- Bears the weight of an oven door at its upper hinge while the door turns by hand through 230°.
- A fixed steel pin, 6 mm in diameter, stands upright through it.
- Below is the steel hinge block's flat top. It reaches 8 mm to either side of the pin's axis and 6.2 mm to the front.
- Above is the door's steel arm, 13 mm wide, flat from 4.5 mm behind the axis to 6.5 mm in front of it. Its hole has a mouth 6.8 mm wide.
- The distance between the two faces is 1 mm.
- The door weighs up to 60 N. The lower hinge has its own bearing, but small errors in height may put the whole weight here.
- The door lifts off upward, and the part should stay on its pin. Nobody oils it.
- 400 a year are needed.

Two steel parts would otherwise rub on each other under the door's weight. A separate ring of phosphor bronze keeps them 1 mm apart and needs no regular oiling at this low load.

The outside diameter is 12 mm, which just stays on the block's top, as that ends 6.2 mm in front of the pin's axis. About 69 mm² of it bears on the arm, so the full door presses with 60 / 69 = 0.9 MPa. That is very little for bronze.

The bore is 6.2 mm, loose enough to drop over the 6 mm pin and turn with either face. When the door is lifted off, the ring stays behind on the pin.

At 400 a year it is simplest to turn, drill and part the rings from bar, then tumble off the burrs.

The part in CadQuery (millimetres):

```python
"""Upper thrust washer."""

import cadquery as cq

FOOT_H, DECK_Z = 5, 427
MID_Z = (FOOT_H + DECK_Z) / 2  # axis of chamber and door
HINGE_Z = (49, 328)
BLOCK_H = 38
PIN_EYE, THRUST_D = 6.2, 12  # bore, with 0.2 of play on the pin, and outside diameter
ARM = 13
ARM_PITCH = 277
ARM_Z = [MID_Z + k * ARM_PITCH / 2 for k in (-1, 1)]
THRUST_T = [a - ARM / 2 - h - BLOCK_H / 2 for a, h in zip(ARM_Z, HINGE_Z)]

outside = THRUST_D
inside = PIN_EYE
length = THRUST_T[1]

sleeve = (
    cq.Workplane("XY")
    .circle(outside / 2)
    .circle(inside / 2)
    .extrude(length)
)

result = sleeve
```
